The last gear of a window robot's pad drive is also the pad's hollow shaft: 1.35 l/s of damp air rises through it. We need 120,000 a year.

Heights are from the hub bearing's lower face, angles from x. The bearing is 30 x 37 x 4 mm. The pinion is of PA6 and has 13 teeth, module 1, 20 degrees, shift +0.3; its axis is 34.1 mm away at 35.4 degrees, and it spans 3 to 11 mm. The greased gear case is 29.5 mm in radius and ends at 11 mm. Fixed screws and lugs below the gear reach 23.5 mm radius and 6.8 mm height. A lip seal for a 22 mm shaft sits at 13 to 17 mm.

From below comes the pad's wheel: four spokes, 2.4 mm wide, at 0, 90, 180 and 270 degrees, up to -2.8 mm, and a central boss up to -2.5 mm with a hole for a 2.9 mm screw. The wheel's sleeve, 30.2 mm inside, goes round the hub and clamps the bearing's inner ring from below.

Peak torque is 1.75 N m at up to 70 rpm; pull is 30 N.

Teeth, bearing seat, seal track and air way share one axis, so one acetal moulding does it all. Acetal runs well against the pinion and the seal's lip.

The gear has 55 teeth, 7.6 mm wide, with a shift of -0.3 to match the pinion. At 1.75 N m they carry about 64 N. A 2 mm web lies at the top of the teeth, so the space below it, 23.9 mm in radius, clears the fixed screws.

The hub's seat is 30.08 mm across for a light press in the bearing, under a shoulder of 32.4 mm that meets only the inner ring. Inside, the hub is 26 mm wide. From the web up it narrows to a chimney, 22 mm outside and 18 mm inside, which passes right through the seal.

Four notches, 2.6 mm wide, in the hub's end take the wheel's spokes and so the torque. A central boss on four thin arms takes the screw. A post above it is the gate, so the gear fills evenly all round.

The model, in FreeCAD:

```python
"""Pad gear. The air passes up through its hollow hub and its chimney, on which the lip seal runs.
The hub bearing's lower face lies at z = 15, so z is 15 mm more than the brief's heights."""

import math
import FreeCAD as App
import Part
from FreeCAD import Vector

WALL = 2
DRAFT = 0.6
PLAY = 0.1
PRESS = 0.08  # on a diameter, in plastic
LAND = 2.8  # length of a moulded seat without draft
SCREW_PILOT = 2.3
SCREW_BOSS = 6.2
MODULE, PRESSURE_ANGLE, BACKLASH = 1, 20, 0.1
IDLER_TEETH, PINION_TEETH, GEAR_TEETH, SHIFT = 28, 13, 55, 0.3
WORM_U = 46
WORM_PITCH_D = 8
HELIX = math.degrees(math.asin(MODULE / WORM_PITCH_D))
WORM_LEAD = math.pi * MODULE / math.cos(math.radians(HELIX))
IDLER_PITCH_R = IDLER_TEETH * WORM_LEAD / (2 * math.pi)
IDLER_REACH, IDLER_U = MODULE * (PINION_TEETH + GEAR_TEETH) / 2 + PLAY, WORM_U - WORM_PITCH_D / 2 - IDLER_PITCH_R - PLAY
IDLER_ANGLE = math.degrees(math.acos(IDLER_U / IDLER_REACH))
GEAR_Z = (17.7, 25.3)
BEARING_D = 30
BEARING_B = 4
BEARING_Z = 15
BEARING_TOP = BEARING_Z + BEARING_B
BEARING_SHOULDER_D = 32.4
RETAINER_R = 21
RETAINER_LUG_R = 2.5
HUB_END_Z, HUB_SEAT_Z, HUB_SPOKES, GATE_STUB = 10, 12.5, 4, 2.6
SEAL_D = 22
SEAL_W = 4
SPLIT_Z = 26
SEAL_Z = SPLIT_Z + WALL
CHIMNEY_Z = SEAL_Z + SEAL_W + 0.5
SPOKE_T = 2.4
CENTRE, UP = Vector(0, 0, 0), Vector(0, 0, 1)


def lean(height, angle=DRAFT):
    return abs(height) * math.tan(math.radians(angle))


def polar(radius, angle):
    return Vector(radius * math.cos(math.radians(angle)), radius * math.sin(math.radians(angle)), 0)


def post(root, tip, diameter, angle=DRAFT):
    """A round boss, or cored hole, of that diameter at the tip and wider at the root."""
    wide, narrow = diameter / 2 + lean(tip - root, angle), diameter / 2
    lower, upper = (wide, narrow) if tip > root else (narrow, wide)
    return Part.makeCone(lower, upper, abs(tip - root), Vector(0, 0, min(root, tip)))


def pilot(mouth, end, diameter):
    """A cored hole for a thread-forming screw, of that diameter halfway down."""
    return post(mouth, end, diameter - lean(end - mouth))


def turned(profile):
    """Revolves a closed profile of (radius, z) corners about the z axis."""
    corners = [Vector(r, 0, z) for r, z in profile]
    return Part.Face(Part.makePolygon(corners + corners[:1])).revolve(CENTRE, UP, 360)


def gear_plan(teeth, shift=0):
    """Involute teeth with round roots, seen along the axis; a gap looks toward +x."""
    angle = math.radians(PRESSURE_ANGLE)
    pitch_r, thickness = MODULE * teeth / 2, MODULE * (math.pi / 2 + 2 * shift * math.tan(angle)) - BACKLASH
    base_r, root_r, tip_r = pitch_r * math.cos(angle), pitch_r + MODULE * (shift - 1.25), pitch_r + MODULE * (shift + 1)

    def half_tooth(radius):
        here = math.acos(base_r / radius)
        return math.degrees(thickness / (2 * pitch_r) + math.tan(angle) - angle - math.tan(here) + here)

    foot_r, pitch = max(base_r, root_r + 0.3 * MODULE), 360 / teeth
    radii = (foot_r, 0.6 * foot_r + 0.4 * tip_r, tip_r)
    edges = []
    for tooth in range(teeth):
        middle = (tooth + 0.5) * pitch
        rising = [polar(r, middle - half_tooth(r)) for r in radii]
        falling = [polar(r, middle + half_tooth(r)) for r in radii[::-1]]
        root = [falling[-1], polar(root_r, middle + pitch / 2), polar(foot_r, middle + pitch - half_tooth(foot_r))]
        edges += [Part.Arc(*rising).toShape(), Part.LineSegment(rising[-1], falling[0]).toShape(), Part.Arc(*falling).toShape(), Part.Arc(*root).toShape()]
    return Part.Face(Part.Wire(edges))


bore, seat, shoulder, chimney = BEARING_D / 2 - WALL, (BEARING_D + PRESS) / 2, BEARING_SHOULDER_D / 2, SEAL_D / 2
rim, web, top = RETAINER_R + RETAINER_LUG_R + 0.4, (GEAR_Z[1] - WALL, GEAR_Z[1]), CHIMNEY_Z
gear_h = GEAR_Z[1] - GEAR_Z[0]

gear = gear_plan(GEAR_TEETH, -SHIFT).extrude(Vector(0, 0, gear_h))
gear = gear.rotated(CENTRE, UP, IDLER_ANGLE).translated(Vector(0, 0, GEAR_Z[0]))
gear = gear.cut(Part.makeCylinder(chimney, gear_h, Vector(0, 0, GEAR_Z[0])))
gear = gear.cut(post(GEAR_Z[0], web[0], 2 * rim))
hub = turned([(bore + 0.15, HUB_END_Z), (seat - 0.6, HUB_END_Z), (seat - 0.12, HUB_END_Z + 0.5), (seat, BEARING_TOP - LAND), (seat, BEARING_TOP), (shoulder, BEARING_TOP), (shoulder + 0.1, web[0]),
              (shoulder + 0.1, web[1]), (chimney + 0.06, web[1]), (chimney - 0.01, top - 0.8), (chimney - 0.5, top), (chimney - WALL + 0.1, top), (chimney - WALL, web[0]), (bore, web[0])])
gear = gear.fuse(hub).removeSplitter()

key_w = SPOKE_T + 0.2
key = Part.makeBox(seat - bore + 2, key_w, HUB_SEAT_Z - HUB_END_Z, Vector(bore - 1, -key_w / 2, HUB_END_Z))
wide = WALL / 2
narrow = wide - lean(web[0] - HUB_SEAT_Z)
rib = Part.Face(Part.makePolygon([
    Vector(0, -narrow, HUB_SEAT_Z),
    Vector(0, narrow, HUB_SEAT_Z),
    Vector(0, wide, web[0]),
    Vector(0, -wide, web[0]),
    Vector(0, -narrow, HUB_SEAT_Z),
])).extrude(Vector(bore + 1, 0, 0))
angles = [i * 360 / HUB_SPOKES for i in range(HUB_SPOKES)]
for angle in angles:
    gear = gear.cut(key.rotated(CENTRE, UP, angle))  # keys on the cleaning wheel's spokes
ribs = [rib.rotated(CENTRE, UP, angle) for angle in angles]
boss = post(web[0], HUB_SEAT_Z, SCREW_BOSS)
stub = post(web[0], top, GATE_STUB, 2)  # it is gated here
gear = gear.multiFuse(ribs + [boss, stub]).removeSplitter()
gear = gear.cut(pilot(HUB_SEAT_Z, web[0] - WALL, SCREW_PILOT))

result = gear.removeSplitter()
Part.show(result)
```
